A desktop robot arm needs 1,800 of these a year to join its servos to the neighbouring links, six in each arm. The servo is 32 mm across its two mounting faces, and each face has M2 holes, 16 mm apart and 2.5 mm in from the edge that the bracket goes over; the servo may react with 1.47 N·m. From 5.5 mm in, a panel stands 3 mm proud of each face. One of the six goes over a servo's side and holds the gripper's fixed finger. There a 22 mm horn turns 0.5 mm above one face, its axis 16 mm in from the edge and 14.5 mm along from the middle of the two holes, and grip and payload press the finger with up to 27 N, on a line 85 mm from the leg holes. The link beyond is a flat sheet at least 1.5 mm thick, fixed by M3 × 6 screws on a 16 mm square that enter from the link's side, or else a servo horn with four M2 threads on a 16 mm circle.

One bracket has to serve both kinds of neighbour, so its face carries both patterns: four 4.2 mm holes on the 16 mm square for pressed-in M3 nuts, and four 2.4 mm holes on the horn's circle, round an 8 mm centre hole.

It is a small U, laser-cut from 1.5 mm 5052-H32, bent twice and black anodised. The legs are 32.3 mm apart, so they slide over the servo with 0.15 mm a side. They end 2.6 mm past their holes, 0.4 mm short of the panel, and their 2 mm corner radius keeps them nearly 0.4 mm from the horn. Two screws in each leg, 16 mm apart, take the 1.47 N·m with about 46 N each. The finger's 27 N at 85 mm makes 2.3 N·m, which puts about 79 N on the worst screw: 72 N from the moment and 7 N direct. That bears on the 1.5 mm leg with 26 MPa. The web works harder: the two nuts nearer the fingertip pull on it with about 79 N each, 9 mm from the legs. Taken as a beam 34 mm long, held fast at both legs, with half the web's width, 13 mm, to carry these two nuts, it bends with 79 × 9 × 25 / 34 = 523 N·mm, which is about 107 MPa. 5052-H32 yields at about 190, so the web holds, but thinner sheet would not do.

The face stands 7.5 mm from the leg holes. That leaves 3.5 mm between web and servo. An M3 × 6 screw through 1.5 mm of link and 1.5 mm of web sticks out 3 mm, so it stops 0.5 mm short of the case.

The part in CadQuery (millimetres):

```python
"""Side bracket. Fits over a servo's end or side; its face lies at x = 0."""

import cadquery as cq

T = 1.5
M2_HOLE = 2.4
CLINCH_HOLE = 4.2
GRID = 8  # pitch of every servo and bracket pattern
CENTRE_HOLE = 8
SQUARE = [(a * GRID, b * GRID) for a in (-1, 1) for b in (-1, 1)]
HORN_HOLES = [(GRID, 0), (0, GRID), (-GRID, 0), (0, -GRID)]
SERVO_HALF = 16
SIDE_W, SIDE_REACH, SIDE_LIP, SIDE_PLAY = 26, 7.5, 2.6, 0.15


def u_section(tips, span, width, t=T):
    """A U of bent sheet with its web's outer face at x = 0, its legs to x = tips, and span between them."""
    outer = (
        cq.Workplane("XY")
        .box(tips, width, span + 2 * t, centered=(False, True, True))
        .edges("|Y and <X")
        .fillet(2 * t)
    )
    inner = (
        cq.Workplane("XY", origin=(t, 0, 0))
        .box(tips, width + 2, span, centered=(False, True, True))
        .edges("|Y and <X")
        .fillet(t)
    )
    return outer.cut(inner)


def bracket_face(corner_hole):
    return (
        cq.Workplane("YZ")
        .circle(CENTRE_HOLE / 2)
        .pushPoints(HORN_HOLES)
        .circle(M2_HOLE / 2)
        .pushPoints(SQUARE)
        .circle(corner_hole / 2)
        .extrude(T)
    )


side_holes = (
    cq.Workplane("XY")
    .pushPoints([(SIDE_REACH, s * GRID) for s in (-1, 1)])
    .circle(M2_HOLE / 2)
    .extrude(SERVO_HALF + SIDE_PLAY + 2 * T, both=True)
)

result = (
    u_section(SIDE_REACH + SIDE_LIP, 2 * (SERVO_HALF + SIDE_PLAY), SIDE_W)
    .edges("|Z and >X")
    .fillet(2)
    .cut(side_holes)
    .cut(bracket_face(CLINCH_HOLE))
)
```
